This corner post of a drone's body carries a folding arm. Datum: middle of the face where arm and post meet; x outward, z up.

- Body plates at z = ±20 have M4 clearance holes at (-32, ±15.5) and 3 mm dowels at (-32, ±8). Their corner ends at x = -25.
- Side walls seal on flanks at y = ±21.
- The arm turns on a 6 mm upright pin at (0, 17.5). Its tongue reaches 5.5 mm to each side of the pin and, with bearings, fills 20 mm of height. The post stops it at 132°.
- A lock lever, with a 15.4 mm fork, turns on a 5 mm pin at (-2, -28.5).
- A 22 × 12 mm cable plug passes through the middle. A rubber grommet, 31 × 23 × 4, with 8.5 mm corners, then closes the back.

Thrust bends the joint upward with 20 N m; the lever's pin takes up to 1,100 N. Outdoors, wet. 320 a year.

Pin bores, meeting face and dowels must agree, so the block is milled from one piece of 7075-T6. It is anodised against the wet.

Behind is a post 42 × 40 × 14 mm, with M4 threads 12 mm deep and dowel holes 7 mm deep in both ends. A barrel runs forward from it to the meeting face. A 28 × 20 mm passage lets the plug through, and a 30 × 22 mm recess behind squeezes the grommet by 0.5 mm all round.

Two ears, 5.5 mm thick and 20 mm apart, hold the arm's pin. Between the face's top edge and the lower ear the moment gives 20 / 0.028 = 710 N. The lock pulls on the hinge pin too: at 1,100 N, with the face bearing at its middle, by 1,100 × 28.5 / 17.5 = 1,790 N, half of it on each ear. The lower ear's two 3.5 mm sides carry the sum, 1,600 N, at 42 MPa, which 7075-T6 bears easily.

The side window begins at x = -10.6. There its edge meets the tongue's flank at 132°, so no separate stop is needed.

The lever's lug is 15 mm high and stands on a rib of the same height along the barrel. At 1,100 N its pin presses with 15 MPa, and bends the lug's foot, 7.5 mm thick and 7.5 mm from the pin, with 1,100 × 7.5 / (15 × 7.5² / 6) = 59 MPa.

The part in build123d (millimetres):

```python
"""Hinge block."""

import math
from build123d import *

CUTTER_R = 3.2  # inside corners of milled pieces
LEAD_IN = 0.3
FORK_LEAD = 0.6  # bevel on the cheeks of a fork
CORNER = 127
WALL_H = 40
POST_SCREW, POST_THREAD = (120, 15.5), 12  # out from the body's middle, from which the datum lies HINGE_R out, and to each side; depth
POST_DOWEL, POST_DOWEL_SEAT, PEG_D = (120, 8), 6, 3  # dowels that aim each hinge block and take its shear
HINGE_R, PIN_Y, FOLD = 152, 17.5, 132
POST_W, POST_T, POST_X = 42, 14, CORNER - HINGE_R
FLANGE_D, FLANGE_T, BARREL_D = 39, 6, 34
EAR_R, EAR_IN, EAR_OUT = 6.5, 10, 15.5
PASSAGE_W, PASSAGE_R = 28, 7
PIN_D = 6
GROMMET_X = POST_X - POST_T
GROMMET_T = 4
GROMMET_LIP = 1
PRESS = 0.02
TONGUE_R = 5.5
WINDOW_X = (TONGUE_R + (POST_W / 2 - PIN_Y) * -math.cos(math.radians(FOLD))) / -math.sin(math.radians(FOLD))
LUG_H, LEVER_AT, LEVER_LUG_R = 15, (-2, -28.5), 5.5
DOWEL_D = 5


def sin(degrees):
    return math.sin(math.radians(degrees))


def cos(degrees):
    return math.cos(math.radians(degrees))


def polar(r, degrees, about=(0, 0)):
    return about[0] + r * cos(degrees), about[1] + r * sin(degrees)


def bearing_of(a, b):
    return math.degrees(math.atan2(b[1] - a[1], b[0] - a[0]))


def paired(p):
    """A point and its mirror image, to either side of the x axis."""
    return [(p[0], p[1]), (p[0], -p[1])]


def inside_corners(sketch):
    """The corners that a cutter can't reach into."""
    face = sketch.faces()[0]
    return [v for v in sketch.vertices() if sum(face.is_inside((*polar(0.05, 5 + 15 * k, (v.X, v.Y)), 0)) for k in range(24)) > 13]


def rims(part, d, axis=Axis.Z):
    """The first and the last rim of a bore."""
    circles = [e for e in part.edges().filter_by(GeomType.CIRCLE).sort_by(axis) if abs(2 * e.radius - d) < 0.001]
    return [circles[0], circles[-1]]


def barrel_section(d, height, left, right):
    """A round barrel with a bar (reach, height) to either side, rounded for the cutter where they meet."""
    with BuildSketch() as outline:
        Circle(d / 2)
        Rectangle(d, height, mode=Mode.INTERSECT)
        for bar, align in ((left, Align.MAX), (right, Align.MIN)):
            if bar:
                Rectangle(*bar, align=(align, Align.CENTER))
        fillet(inside_corners(outline.sketch_local), CUTTER_R)
    return outline.sketch


def tangent_point(p, centre, r, side):
    """Where a line from p touches a circle."""
    return polar(r, bearing_of(centre, p) + side * math.degrees(math.acos(r / math.dist(p, centre))), centre)


def fork_bevel(gap, length):
    """The lead-in of a fork whose cheeks stand up to z = 0, with the gap across y."""
    with BuildPart() as bevel:
        with BuildSketch(Plane.YZ):
            Polygon((-gap / 2, -FORK_LEAD), (gap / 2, -FORK_LEAD), (gap / 2 + 2 * FORK_LEAD, FORK_LEAD), (-gap / 2 - 2 * FORK_LEAD, FORK_LEAD), align=None)
        extrude(amount=length / 2, both=True)
    return bevel.part


def grommet_outline(squeeze=0.0):
    more = GROMMET_LIP + squeeze
    with BuildSketch() as outline:
        RectangleRounded(PASSAGE_W + 2 * more, 2 * (EAR_IN + more), PASSAGE_R + more)
    return outline.sketch


lug, ears = (LEVER_LUG_R - LEVER_AT[1] + 1, LUG_H), (PIN_Y + EAR_R + 1, 2 * EAR_OUT)
with BuildPart() as block:
    with BuildSketch(Plane.YZ.offset(POST_X)):
        Rectangle(POST_W, WALL_H)
    extrude(amount=-POST_T)
    extrude(Plane.YZ.offset(POST_X) * barrel_section(FLANGE_D, WALL_H, lug, ears), FLANGE_T)
    extrude(Plane.YZ.offset(POST_X) * barrel_section(BARREL_D, 2 * EAR_OUT, lug, ears), EAR_R + 1 - POST_X)
    with BuildSketch() as plan:
        Rectangle(POST_T - POST_X, POST_W, align=(Align.MAX, Align.CENTER))
        with Locations((0, PIN_Y)):
            Circle(EAR_R)
        with Locations(LEVER_AT):
            Circle(LEVER_LUG_R)
        back = LEVER_AT[0] - LEVER_LUG_R
        Polygon((back, -POST_W / 2), (back, LEVER_AT[1]), LEVER_AT, tangent_point((0, -POST_W / 2), LEVER_AT, LEVER_LUG_R, -1), (0, -POST_W / 2), align=None)
        fillet(inside_corners(plan.sketch_local), CUTTER_R)
    extrude(amount=WALL_H, both=True, mode=Mode.INTERSECT)
    with BuildSketch(Plane.YZ):
        RectangleRounded(PASSAGE_W, 2 * EAR_IN, PASSAGE_R)
    extrude(amount=POST_T - POST_X, both=True, mode=Mode.SUBTRACT)
    extrude(Plane.YZ.offset(GROMMET_X) * grommet_outline(), GROMMET_T, mode=Mode.SUBTRACT)
    with Locations((WINDOW_X, 0, 0)):
        Box(30, 30, 2 * EAR_IN, align=(Align.MIN, Align.MIN, Align.CENTER), mode=Mode.SUBTRACT)
    with Locations(Plane.YZ.offset(EAR_R)), Locations((PIN_Y, 0)):
        add(fork_bevel(2 * EAR_IN, 2 * EAR_R), mode=Mode.SUBTRACT)
    with Locations((0, PIN_Y)):
        Cylinder(PIN_D / 2, WALL_H, mode=Mode.SUBTRACT)
    with Locations(LEVER_AT):
        Cylinder((DOWEL_D - PRESS) / 2, WALL_H, mode=Mode.SUBTRACT)
    for end in (Plane.XY.offset(WALL_H / 2), Plane.XY.reverse().offset(WALL_H / 2)):
        with Locations(end), Locations((-HINGE_R, 0)):
            with Locations(*paired(POST_SCREW)):
                Hole(2, POST_THREAD)
            with Locations(*paired(POST_DOWEL)):
                CounterSinkHole((PEG_D - PRESS) / 2, PEG_D / 2 + LEAD_IN, POST_DOWEL_SEAT + 1, 90)
    chamfer(rims(block, DOWEL_D - PRESS) + rims(block, PIN_D), LEAD_IN)

result = block.part
```
